Users of our robot arm connect their gripper's air and signals on the forearm. Design the plate that carries these ports, 500 a year.

It lies on a flat face bounded by a 70 mm radius about the forearm's axis. Distances u count from that axis towards the plate, v sideways. The forearm's flat side is at u = 43, and the face is 106 mm wide. There are three M3 threads, at u = 49, v = ±43 and at u = 66, v = 0. The opening behind reaches from u = 46 to radius 65.5, and to v = ±36, except for an 8 mm wide boss around the middle thread, from u = 62.5 outwards.

It takes four air unions with M8 × 1 threads and 10 mm hexagons, and one socket with an M12 × 1 thread and a 16 mm collar. Nothing behind can hold a nut. Hoses are pushed in and pulled out by hand, and the arm is wiped with a damp cloth.

With no room for nuts, the plate itself must hold the threads. I use 3 mm brass: it gives the M8 × 1 unions three turns and needs no paint against damp wiping. The outline is laser-cut, and the threads are drilled and tapped in a jig.

The shape is a segment of the 70 mm circle, cut off at u = 43.3 and 104 mm wide, so it doesn't stand out past the face.

The socket sits in the middle at u = 55. Two unions lie on each side at u = 52, v = ±16 and ±31. Their 15 mm spacing leaves room between the 10 mm hexagons, and the outer threads end at v = 35, inside the opening. Three 3.4 mm holes match the forearm's threads.

The model, in OpenSCAD:

```openscad
// Port plate. The origin is on the forearm's axis, with x = -u and y = v; the side at z = 0 lies on the forearm's face.

$fn = 96;

CLEAR_3 = 3.4;
PLATE_T = 3;
UNION_D = 8;
USER_D = 12;
FORE_Y = 43;
FORE_Z = 53;
HUMP_R = 70;
PORT_AIR = [for (v = [-31, -16, 16, 31]) [-52, v]];
PORT_USER = [-55, 0];
PORT_SCREWS = [[-49, -43], [-66, 0], [-49, 43]];

module oblong(x0, x1, y0, y1) {
    translate([x0, y0]) square([x1 - x0, y1 - y0]);
}

module holes(d, places) {
    for (p = places) translate(p) circle(d = d);
}

// A flat piece with round holes
linear_extrude(PLATE_T)
    difference() {
        intersection() {
            circle(HUMP_R, $fn = 360);
            oblong(-HUMP_R, -FORE_Y - 0.3, 1 - FORE_Z, FORE_Z - 1);
        }
        holes(CLEAR_3, PORT_SCREWS);
        holes(UNION_D, PORT_AIR);
        holes(USER_D, [PORT_USER]);
    }
```
